In a water-filled toy, jets toss small rings that should sink onto two of these and stay until the toy is turned over. Distances are from the shoulder of the socket that holds the part; "up" is up in play.

- Socket in an ABS back plate: boss 6.6 across; pocket 1.8 deep and 3.1 high, 3.5 wide at the bottom and 2.7 at the top.
- The plate's face lies 1 mm behind the shoulder, the tank's front wall 9 mm before it.
- Rings: 7 outside, 4 bore, 1.5 thick. They come down level from above, and rise to about 19 mm above the socket's centre.
- Turned over, every ring must slide off without hooking.
- Fixed for good, and impossible to fit upside down.
- Always in water; shaken and dropped.
- 600,000 a year.

Rings fall from above, so the catching part is an upright spike, carried on a level post. Its axis is 4 mm from the shoulder, the middle of the tank. A level ring round the 1.3 mm tip reaches 4.85 mm to either side, and there are 5. The tip stands 16 mm up, about 3 mm below the height the rings reach.

The spike is 1.8 mm thick, and 2.1 mm from the 1 mm flange behind it, so a 1.5 mm ring slides down between them to the post. The post ends rounded, 0.2 mm inside the spike's front, leaving no ledge there. The tail below keeps a ring from swinging under the post and hooking on it: from the post's top to the tail's end is 1.5 + 5.5 = 7 mm, and the bore is only 4. So every ring on the spike slides off when the toy is turned over. The tail, 4 mm clear of the post, may then catch a loose ring that sinks onto it, but that ring drops off when the toy is turned back.

The tenon is narrower at the top, like its pocket, and goes in only with the spike upright. It is 1.25 mm long, which leaves 0.55 mm for the gate's stub, so the flange seats. Clear blue ABS takes solvent cement to the ABS plate. It is injection-moulded on its side.

CAD program (CadQuery, mm):

```python
"""Peg. z = 0 is the shoulder that sits on the socket."""

import cadquery as cq

DEPTH = 10
SPIKE_D, SPIKE_TIP, SPIKE_L, TAIL_L, PEG_EDGE = 1.8, 1.3, 16, 5.5, 0.6
POST_D, PEG_FLANGE_D, PEG_FLANGE_T = 3, 7, 1
POST_END, POST_EDGE = 0.7, 1.3  # it ends round, inside the spike, so that no ring hooks under it
TENON = 3
TENON_TAPER = 0.4
TENON_L = 1.25
LEAD_IN = 0.3
SOCKET_H = 1


def tenon(play=0):
    half = TENON / 2 + play
    wide, narrow = half + TENON_TAPER / 2, half - TENON_TAPER / 2
    return cq.Workplane("XY").polyline([(-wide, -half), (wide, -half), (narrow, half), (-narrow, half)]).close()


spike_z = DEPTH / 2 - SOCKET_H

# Tenon, flange and post
peg = tenon().extrude(-TENON_L).faces("<Z").edges().chamfer(LEAD_IN)
flange = cq.Workplane("XY").circle(PEG_FLANGE_D / 2).extrude(PEG_FLANGE_T)
post = (
    cq.Workplane("XY")
    .circle(POST_D / 2)
    .extrude(spike_z + POST_END)
    .faces(">Z")
    .edges()
    .fillet(POST_EDGE)
)

# Spike, with a short tail under the post
profile = (
    cq.Sketch()
    .polygon(
        [
            (0, -TAIL_L),
            (SPIKE_D / 2, -TAIL_L),
            (SPIKE_D / 2, POST_D),
            (SPIKE_TIP / 2, SPIKE_L),
            (0, SPIKE_L),
            (0, -TAIL_L),
        ]
    )
    .vertices("(<Y or >Y) and (not <X)")
    .fillet(PEG_EDGE)
    .reset()
)
spike = (
    cq.Workplane("XY")
    .workplane(offset=spike_z)
    .placeSketch(profile)
    .revolve(360, (0, 0, 0), (0, 1, 0))
)

result = peg.union(flange).union(post).union(spike)
```
